On the right of our freeze dryer's cabinet, the cover's edge and the side panel meet in a butt seam with nothing behind it. I want a piece that backs the seam, stays on the cover for good, and takes the panel's screws, as the panel comes off for service.

Measure x from the cabinet's centre, y from its front, z from the bench. The cover's edge has its inner face at x = 320.5, flat from z = 679 to 694. It is 1.5 mm mild steel, still uncoated at this stage. The panel's inner face is also at x = 320.5 and its top at z = 678.5. It has 5.5 mm holes for 4.2 mm tapping screws at y = 60, 320 and 600, all at z = 668.

The front panel's flange fills the corner up to y = 24, and the side panel's own flange starts at y = 637. Inward, stay outside x = 315. Loads are those of a hand on the panel. Yearly need: 300.

Both faces to be joined lie in one plane, so a flat strip is enough. It is 595 x 35 x 1.5 mm, laser-cut from the same mild steel as the cover. That lets it be spot welded to the bare cover and powder coated with it, without a visible fixing.

The height is shared between the two jobs. From z = 679 to 693 it overlaps the cover's edge, which gives 14 mm for the welds and stops 1 mm below the bend. The other 21 mm hang down behind the panel.

The screws bite directly into the strip, in three 3.2 mm pilot holes at z = 668. That leaves 10 mm of metal below their centres. The panel's larger holes take up any error, so the strip needs no slots.

Lengthwise it runs from y = 30 to 625. It clears the front flange by 6 mm and the rear one by 12 mm, so the panel can be put on from the side.

The part in FreeCAD (millimetres):

```python
"""Seam strip."""

import FreeCAD as App
import Part
from FreeCAD import Vector

WIDTH = 644
SHEET = 1.5
LINING = WIDTH / 2 - SHEET
SEAM_SCREWS, SEAM_STRIP = [(y, 668) for y in (60, 320, 600)], ((30, 625), (658, 693))
PILOT = 3.2
LEFT = Vector(-1, 0, 0)


def block(xs, ys, zs):
    return Part.makeBox(xs[1] - xs[0], ys[1] - ys[0], zs[1] - zs[0], Vector(xs[0], ys[0], zs[0]))


def rounds(points, axis, d, length):
    return [Part.makeCylinder(d / 2, length, Vector(*point), axis) for point in points]


strip = block((LINING - SHEET, LINING), *SEAM_STRIP)
strip = strip.cut(rounds([(LINING, *p) for p in SEAM_SCREWS], LEFT, PILOT, SHEET))

result = strip
Part.show(result)
```
